The jaw carries one finger of an electric gripper; 800 a year, in dusty air. Datum: sliding face under the finger seat's centre, jaw open, x outward, mm.
- Guide: 10 travel inward, in a track 34 wide, 18 high, free from x −38.1, where the other jaw's half begins, to 24.15. Channel below: 25 wide, 10.5 deep.
- Roof window: 16.5 wide, x −22.75 to 12.75; always covered.
- Finger seat: 25 x 16, z 25; M6 at x ±7.5, each with a locating sleeve on an 8 mm foot, 2.5 long.
- Wedge: centre x −38.1, top z 17.5, 17 high; drops 17.3 to close. Its T-rib leans outward going down, 30° from vertical. Square to the slant from the top's centre: core to 5, neck 8 wide to 9, flange 16 wide to 12.5.
- Rubber stop: face x −0.9, yields 0.8.
- Loads: wedge 690 N down; grip 445 N, 125 above the seat; pull 697 N, push 923 N.

Two things shape the jaw: a long finger tips it, and the wedge sinks out of reach as it closes. Against tipping it is 51.8 mm long. That length also covers the window by at least 1.1 mm at both ends of travel.

When shut, the wedge's top is only 0.2 mm above the sliding face. A keel 10 mm deep and 24.7 mm wide therefore continues the slanted T-slot downward, and about 9 mm of rib stays engaged. The slot's lips are 3.66 mm thick. With 1180 N square to the ramp they bend at about 60 N/mm².

I mill it in 16MnCr5, case-harden it below the pad and grind the fits. The ramp gets 0.04 mm of play a side. The pad stays soft and the M6 threads are plugged during hardening, so they aren't brittle; each starts under an 8 H7 seat, 3 mm deep, for the sleeve. The keel's outer end meets the rubber stop.

The model, in FreeCAD:

```python
"""Jaw. Origin under the middle of the pad, on the sliding face. The slanted T-slot takes a rib of the wedge."""

import math

import FreeCAD as App
import Part
from FreeCAD import Vector

BODY_H = 102
LEAD_IN = 0.5
PLATE_H = 24
TRACK_L = 124.5
TRACK_W = 34
TRACK_H = 18
PAD_X, PAD_L, PAD_W, PAD_R, PAD_PROUD, PAD_GAP = 38.1, 25, 16, 3, 1, 0.25
SLEEVE_PITCH = 15
SPIGOT_D = 8
SPIGOT_SEAT = 3
FINGER_M, FINGER_DEPTH = 6, 10
JAW_SIDE_PLAY, JAW_TOP_PLAY, HEEL_R = 0.08, 0.06, 5
KEEL_W, KEEL_H, KEEL_X, NOSE_X, NOSE_CHAMFER = 24.7, 10, 38, 10.2, 1.5
HEEL_X = TRACK_L / 2 - PAD_GAP  # a shut jaw still covers its window by 1.1
WEDGE_ANGLE = 30
WEDGE_Z = BODY_H + TRACK_H - 0.5
CORE, HOOK, RAMP = 5, 9, 12.5  # with the jaw open, the T-slot's upper end stays 1.1 short of the roof window
HEAD_W = 16
NECK_W = 8
RAMP_PLAY, SLOT_GAP = 0.04, 0.3
THREADS = {3: (0.5, 2.5, 3.4, 2.5), 5: (0.8, 4.2, 5.5, 4), 6: (1, 5, 6.6, 5), 8: (1.25, 6.8, 9, 6)}


def tan(degrees):
    return math.tan(math.radians(degrees))


def polygon_face(points):
    return Part.Face(Part.makePolygon(points + points[:1]))


def turned(*points):
    """A solid of revolution about z through (radius, z) points."""
    profile = polygon_face([Vector(r, 0, z) for r, z in points])
    return profile.revolve(Vector(0, 0, 0), Vector(0, 0, 1), 360)


def drilled_depth(m, depth):
    return depth + 3 * THREADS[m][0]


def tapped_hole(m, depth):
    """A blind thread that runs down from z = 0, with its tap drill."""
    core, floor = THREADS[m][1] / 2, -drilled_depth(m, depth)
    return turned((0, 0), (m / 2, 0), (m / 2, -depth), (core, -depth), (core, floor), (0, floor - core * tan(20)))


def bore(d, depth, lead=LEAD_IN, point=False):
    """A bore that runs down from z = 0, with its lead-in; a reamed one ends in the drill's point."""
    return turned((0, 0), (d / 2 + lead, 0), (d / 2, -lead), (d / 2, -depth), (0, -depth - point * d / 2 * tan(20)))


def ramp_x(distance, drop):
    """x of the slanted face at this distance from the wedge's origin, so far under the wedge's top."""
    return distance / math.cos(math.radians(WEDGE_ANGLE)) + drop * tan(WEDGE_ANGLE)


def ramp_band(near, far):
    """The strip between two slanted faces on the right side, seen from the front."""
    return polygon_face([Vector(ramp_x(near, -2), 0, 2), Vector(ramp_x(near, 30), 0, -30),
                         Vector(ramp_x(far, 30), 0, -30), Vector(ramp_x(far, -2), 0, 2)])


pad_top = PLATE_H + PAD_PROUD
nose = NOSE_X - PAD_X
heel = HEEL_X - PAD_X
jaw_w = TRACK_W - JAW_SIDE_PLAY
jaw_h = TRACK_H - JAW_TOP_PLAY

jaw = Part.makeBox(heel - nose, jaw_w, jaw_h, Vector(nose, -jaw_w / 2, 0))
jaw = jaw.makeFillet(HEEL_R, [e for e in jaw.Edges
                              if e.BoundBox.ZLength > 1 and e.CenterOfMass.x > heel - 0.01])
jaw = jaw.makeChamfer(NOSE_CHAMFER, [e for e in jaw.Edges
                                     if e.CenterOfMass.x < nose + 0.01 and e.CenterOfMass.z > jaw_h - 0.01])
section = polygon_face([Vector(-PAD_X, y, z) for y, z in (
    (-jaw_w / 2, 0), (jaw_w / 2, 0), (jaw_w / 2, jaw_h - LEAD_IN), (jaw_w / 2 - LEAD_IN, jaw_h),
    (-jaw_w / 2 + LEAD_IN, jaw_h), (-jaw_w / 2, jaw_h - LEAD_IN))])
jaw = jaw.common(section.extrude(Vector(2 * PAD_X, 0, 0)))

keel = Part.makeBox(KEEL_X - NOSE_X, KEEL_W, KEEL_H, Vector(nose, -KEEL_W / 2, -KEEL_H))
keel = keel.makeChamfer(LEAD_IN, [e for e in keel.Edges if e.CenterOfMass.z < -KEEL_H + 0.01])

pad = Part.makeBox(PAD_L, PAD_W, pad_top, Vector(-PAD_L / 2, -PAD_W / 2, 0))
pad = pad.makeFillet(PAD_R, [e for e in pad.Edges if e.BoundBox.ZLength > 1])

jaw = jaw.fuse(keel).removeSplitter()
jaw = jaw.fuse(pad).removeSplitter()

for near, far, width in ((-RAMP, CORE + SLOT_GAP, 2 * TRACK_W), (0, HOOK, NECK_W + 2 * SLOT_GAP),
                         (HOOK - RAMP_PLAY, RAMP + RAMP_PLAY, HEAD_W + 2 * SLOT_GAP)):
    band = ramp_band(near, far).translated(Vector(-PAD_X, -width / 2, WEDGE_Z - BODY_H))
    jaw = jaw.cut(band.extrude(Vector(0, width, 0)))

for x in (-SLEEVE_PITCH / 2, SLEEVE_PITCH / 2):
    place = Vector(x, 0, pad_top)
    jaw = jaw.cut(bore(SPIGOT_D, SPIGOT_SEAT, 0.3).translated(place))  # H7
    jaw = jaw.cut(tapped_hole(FINGER_M, SPIGOT_SEAT + FINGER_DEPTH).translated(place))

result = jaw.removeSplitter()
Part.show(result)
```
